Customers bolt welding fixtures to this turntable top, 200 a year. It carries 200 kg with the centre of gravity 300 mm off centre, and 350 A of welding current. Measure from its centre. Fixtures use 12 mm T-nuts (DIN 508) in six radial directions from 0°, and M10 screws on 220, 350 and 450 mm circles, six on each, midway between.

Below is a flange 212 mm across with a 100 mm spigot 14 high, eight M10 threads on a 133 mm circle from 37.5°, and on that circle an 8 mm dowel at 60° that stands out 8. A rubber seal wipes the underside up to 338 mm diameter and protects a reducer inside it. An 8 mm gauge pin comes up from below at radius 200, 150°. Spatter and dropped clamps are normal; overall diameter may be up to 560 mm.

I take C45 plate, hard enough for dropped clamps and a good conductor at this section, flame-cut and then milled. 500 mm across leaves 20 mm of metal outside the outermost holes.

The slots set the thickness. A 12 mm slot with an 8 mm lip over a 20 x 8 undercut is 16 deep, and 28 mm of plate leaves 12 under it. Each slot starts at a 28 mm hole on a 250 mm circle, so a nut can drop in without going round to the rim.

The 350 and 450 mm circles are tapped right through and lie outside the seal. The inner six would open over the reducer, so they are blind, with 18 mm of thread.

The 100 mm bore centres the plate. The dowel enters a slot, 8.02 x 10, that points at the centre, so it only sets the angle. Counterbores 10.5 deep sink the M10 heads below the face. The gauge pin's hole is blind, 12 deep, with a lead-in. The slots' edges are broken by 0.3 mm where they run out at the rim.

The model, in build123d:

```python
"""Faceplate."""

from math import atan2, cos, degrees, radians, sin
from build123d import *

PITCH = {3: 0.5, 4: 0.7, 5: 0.8, 6: 1, 8: 1.25, 10: 1.5, 12: 1.75, 16: 2}
CORE = {4: 3.3, 5: 4.2, 6: 5, 8: 6.8, 10: 8.5, 12: 10.2, 16: 14}
CLEAR = {4: 4.5, 5: 5.5, 6: 6.6, 8: 9, 10: 11, 12: 13.5}
SINK = {5: 10, 8: 14, 10: 18}
RUN_OUT = 3  # pitches drilled below a blind thread
DOWEL_PLAY = 0.02
LEAD_IN = 1
EDGE = 0.5
DOWEL_FLOAT, DOWEL_ROOM = 1, 3  # a dowel beside a pilot has so much room each way along its slot, and under its end
MASTER_PIN, MASTER_DEPTH = 8, 12
TURN_MASTER = (200, 150)
PLATE_D, PLATE_T, PLATE_BORE = 500, 28, 100
SLOTS, SLOT_W, SLOT_LIP, SLOT_UNDERCUT = 6, 12, 8, (20, 8)
PLATE_EDGE = 0.3
ENTRY_D, ENTRY_PCD = 28, 250
FIXTURE, FIXTURE_PCDS = 10, (220, 350, 450)
FIXTURE_DEPTH = 18  # the inner six lie over the reducer, and are blind
HUB_SCREW, HUB_SCREWS, HUB_PCD, HUB_ANGLE, HUB_SINK = 10, 8, 133, 37.5, 10.5
HUB_DOWEL, HUB_DOWEL_ANGLE, HUB_DOWEL_OUT = (8, 20), 60, 8


def polar(r, angle):
    return r * cos(radians(angle)), r * sin(radians(angle))


def circle_of(pcd, count, start=0):
    """The places of a hole circle."""
    return [polar(pcd / 2, start + k * 360 / count) for k in range(count)]


def outline(corners, plane=Plane.XY):
    """A sketch through corners (x, y), or (x, y, radius) where they are rounded."""
    if sum(a[0] * b[1] - b[0] * a[1] for a, b in zip(corners, [*corners[1:], corners[0]])) < 0:
        corners = corners[::-1]
    with BuildSketch(plane) as sketch:
        Polygon(*[p[:2] for p in corners], align=None)
        for x, y, radius in (p for p in corners if len(p) > 2):
            fillet(sketch.vertices().sort_by_distance((x, y, 0))[0], radius)
    return sketch.sketch


def chamfered(profile):
    """A turned profile of (diameter, z), or (diameter, z, chamfer), as plain (radius, z) corners."""
    corners, points = [Vector(p[0] / 2, p[1]) for p in profile], []
    for k, (p, corner) in enumerate(zip(profile, corners)):
        neighbours = (corners[k - 1], corners[(k + 1) % len(corners)])
        points += [corner + (n - corner).normalized() * p[2] for n in neighbours] if len(p) > 2 else [corner]
    return [(p.X, p.Y) for p in points]


def half_section(profile):
    """The sketch that is revolved about Z for a turned piece."""
    return outline(chamfered(profile), Plane.XZ)


def tapped(d, depth):
    """A blind thread at each current place."""
    CounterBoreHole(CORE[d] / 2, d / 2, depth, depth + RUN_OUT * PITCH[d])


def bored(d, depth):
    """A plain hole, from each current place downward."""
    Cylinder(d / 2, depth, align=(Align.CENTER, Align.CENTER, Align.MAX), mode=Mode.SUBTRACT)


def led_in(d, depth=None):
    """A reamed hole with a chamfered mouth, from each current place downward."""
    CounterSinkHole(d / 2, d / 2 + LEAD_IN, depth, counter_sink_angle=90)


def slot_size(d):
    """Length and width of the slot for a dowel."""
    return d + 2 * DOWEL_FLOAT, d + DOWEL_PLAY


def dowel_slot(d, at, plane):
    """The mouth of a short slot that points at the pilot's axis: the pilot centres the piece, and the dowel only clocks it."""
    with BuildSketch(plane) as sketch, Locations(at):
        SlotOverall(*slot_size(d), rotation=degrees(atan2(at[1], at[0])))
    return sketch.sketch


HUB_HOLES = circle_of(HUB_PCD, HUB_SCREWS, HUB_ANGLE)
HUB_DOWEL_AT = polar(HUB_PCD / 2, HUB_DOWEL_ANGLE)
INNER_HOLES, MIDDLE_HOLES, OUTER_HOLES = (circle_of(pcd, SLOTS, 180 / SLOTS) for pcd in FIXTURE_PCDS)
TURN_MASTER_AT = polar(*TURN_MASTER)
PLATE_PROFILE = [(PLATE_BORE, 0, LEAD_IN), (PLATE_D, 0, LEAD_IN), (PLATE_D, -PLATE_T, LEAD_IN), (PLATE_BORE, -PLATE_T, LEAD_IN)]

with BuildPart() as part:
    revolve(half_section(PLATE_PROFILE), Axis.Z)
    length, corner = (PLATE_D - ENTRY_PCD) / 2 + 1, (Align.MIN, Align.CENTER, Align.MAX)
    with PolarLocations(ENTRY_PCD / 2, SLOTS):  # T-slots for DIN 508 nuts, size 12
        bored(ENTRY_D, SLOT_LIP + SLOT_UNDERCUT[1])
        Box(length, SLOT_W, SLOT_LIP, align=corner, mode=Mode.SUBTRACT)
        with Locations((0, 0, -SLOT_LIP)):
            Box(length, *SLOT_UNDERCUT, align=corner, mode=Mode.SUBTRACT)
    steps = part.edges().filter_by(GeomType.CIRCLE).filter_by_position(Axis.Z, -SLOT_LIP - SLOT_UNDERCUT[1] - EDGE, -SLOT_LIP + EDGE)
    chamfer(steps.group_by(SortBy.RADIUS)[-1], PLATE_EDGE)  # where the slots' floors and lips run out at the rim
    with Locations(*INNER_HOLES):
        tapped(FIXTURE, FIXTURE_DEPTH)
    with Locations(*MIDDLE_HOLES, *OUTER_HOLES):
        Hole(FIXTURE / 2)
    with Locations(*HUB_HOLES):
        CounterBoreHole(CLEAR[HUB_SCREW] / 2, SINK[HUB_SCREW] / 2, HUB_SINK)
    with Locations(Location((*TURN_MASTER_AT, -PLATE_T), (180, 0, 0))):
        led_in(MASTER_PIN, MASTER_DEPTH)
    extrude(dowel_slot(HUB_DOWEL[0], HUB_DOWEL_AT, Plane.XY.offset(-PLATE_T)), HUB_DOWEL_OUT + DOWEL_ROOM, mode=Mode.SUBTRACT)
    chamfer(part.edges(Select.LAST).group_by(Axis.Z)[0], LEAD_IN)

result = part.part
```
